Two joints of the robot's arm meet at the wrist, one axis upright and the other level. Your part connects them. The datum is where the axes cross; x points along the level axis to the tool.

Above is the upright joint's output, facing down at z = 36: a 35 mm boss with M4 threads on a 28 mm circle, at 30°, 90° and so on. Round the boss, the joint's fixed housing, 62 mm across, comes down to z = 37.5. The forearm's underside is at z = 39 and sweeps past.

In front is the next joint module, 61.9 mm across, with its rear face at x = 0. It takes four M3 screws at y = ±21.4, z = ±18, and two 3 mm dowels on a 56 mm circle, at 125° and 305°. Electronics 47 mm across stick out behind it. Two leads come down through the upright axis and must reach them.

If the fingers jam, expect 36 N m. Outdoors; 200 a year.

The module's barrel reaches up to z = 31 and starts right at the rear wall. A bracket bent from sheet would have its inside radius just there, so I mill this angle from solid 7075-T6 with a sharp inner corner.

The top plate runs from z = 31.5 to 37: 0.5 mm above the barrel, 0.5 mm below the upright joint's housing and 2 mm below the forearm. A recess 1 mm deep centres it on the 35 mm boss. Four countersunk M4 screws hold it from below, and their heads vanish before the module goes in.

The upright wall is 5 mm thick and 66 wide, with a 48 mm hole for the electronics. An 11 mm hole from the top lets the leads down through plate and wall. It also breaks through the wall's front face, and above the module's rim it leaves a slit 10 mm wide and 0.6 to 1 mm high, which lets rain in to the electronics. So a bead of neutral-cure silicone goes round the hole's front edge, under the plate, and the module squeezes it into the slit as it slides in. The wall is weakest in line with the module's upper screws, where the large hole and the two screw holes leave about 27 mm of its width: 36,000 / 114 = 315 MPa in a jam. The usual 6061-T6 yields at 276: it would be 14% over, and a jam would bend it for good. That is why I chose 7075-T6, which yields at about 500 MPa and leaves a factor of 1.6. I would still test it.

Behind the wall the plate carries on for 21 mm as a roof over the electronics, and two M2.5 threads take a cover. It is painted over a conversion coat, as 7075 corrodes sooner outdoors than 6061.

The part in CadQuery (millimetres):

```python
"""Wrist bracket. About the point where the wrist's axes cross."""

import math
import cadquery as cq

SIDES = (1, -1)


def polar(r, angle):
    return r * math.cos(math.radians(angle)), r * math.sin(math.radians(angle))


def ring_of(d, count, start=0):
    return [polar(d / 2, start + 360 * k / count) for k in range(count)]


def grid(a, b, about=(0, 0)):
    return [(about[0] + i * a, about[1] + j * b) for i in SIDES for j in SIDES]


PILOT_D = 35
PILOT = 1
LIP_D = 48
SMALL_PIN = (3, 8)
EASY = 0.02
ROOT_WALL = 5  # in 7075-T6; 6061-T6 would yield in a jam
WRIST_PLATE, WRIST_COVER_R, WRIST_COVER_L, WRIST_LEAD_X = (31.5, 37), 33, 21, -2.5
MODULE_PINS = ring_of(56, 2, 125)
OUTPUT_SCREWS, MOUNT_SCREWS = ring_of(28, 6, 30), grid(21.4, 18)
SIDE_OUTPUT_SCREWS = [p for p in OUTPUT_SCREWS if abs(p[0]) > 1]
DOWN = (0, 0, -1)
CLEAR = {2: 2.4, 2.5: 2.9, 3: 3.4, 4: 4.5, 5: 5.5, 6: 6.6, 8: 9, 10: 11, 12: 13}
SUNK_HEAD = 2.24  # ISO 10642: head over thread diameter


def wrist_outline(r, top):
    """Round below the tool's axis, square above it."""
    return (
        cq.Workplane("YZ")
        .moveTo(-r, top)
        .lineTo(-r, 0)
        .threePointArc((0, -r), (r, 0))
        .lineTo(r, top)
        .close()
    )


def wrist_cover_screws():
    return [(s * 28, 26.5) for s in SIDES]


(low, top), r, back = WRIST_PLATE, WRIST_COVER_R, -ROOT_WALL - WRIST_COVER_L

wall = wrist_outline(r, top).extrude(-ROOT_WALL)
plate = (
    cq.Workplane("XY", origin=(0, 0, low))
    .moveTo(0, -r)
    .threePointArc((r, 0), (0, r))
    .lineTo(back + 9, r)
    .tangentArcPoint((back, r - 9), relative=False)
    .lineTo(back, 9 - r)
    .tangentArcPoint((back + 9, -r), relative=False)
    .close()
    .extrude(top - low)
)

wall_face = cq.Workplane("YZ")
plate_top = cq.Workplane("XY", origin=(0, 0, top))
plate_underside = cq.Workplane(cq.Plane((0, 0, low), (1, 0, 0), DOWN))

bracket = (
    wall.union(plate)
    .copyWorkplane(plate_top)
    .pushPoints([(0, 0)])
    .hole(PILOT_D + 0.1, PILOT)
    .copyWorkplane(wall_face)
    .pushPoints([(0, 0)])
    .hole(LIP_D, ROOT_WALL)
    .copyWorkplane(wall_face)
    .pushPoints(MOUNT_SCREWS)
    .hole(CLEAR[3], ROOT_WALL)
    .copyWorkplane(wall_face)
    .pushPoints(MODULE_PINS)
    .hole(SMALL_PIN[0] + EASY, ROOT_WALL)
    .copyWorkplane(wall_face)
    .pushPoints(wrist_cover_screws())
    .hole(2.5, ROOT_WALL)
    .copyWorkplane(plate_underside)
    .pushPoints(SIDE_OUTPUT_SCREWS)
    .cskHole(CLEAR[4], SUNK_HEAD * 4, 90, top - low)
    .copyWorkplane(plate_top)
    .pushPoints([(WRIST_LEAD_X, 0)])
    .hole(11, top - LIP_D / 2 + 2)  # cable way
)

result = bracket
```
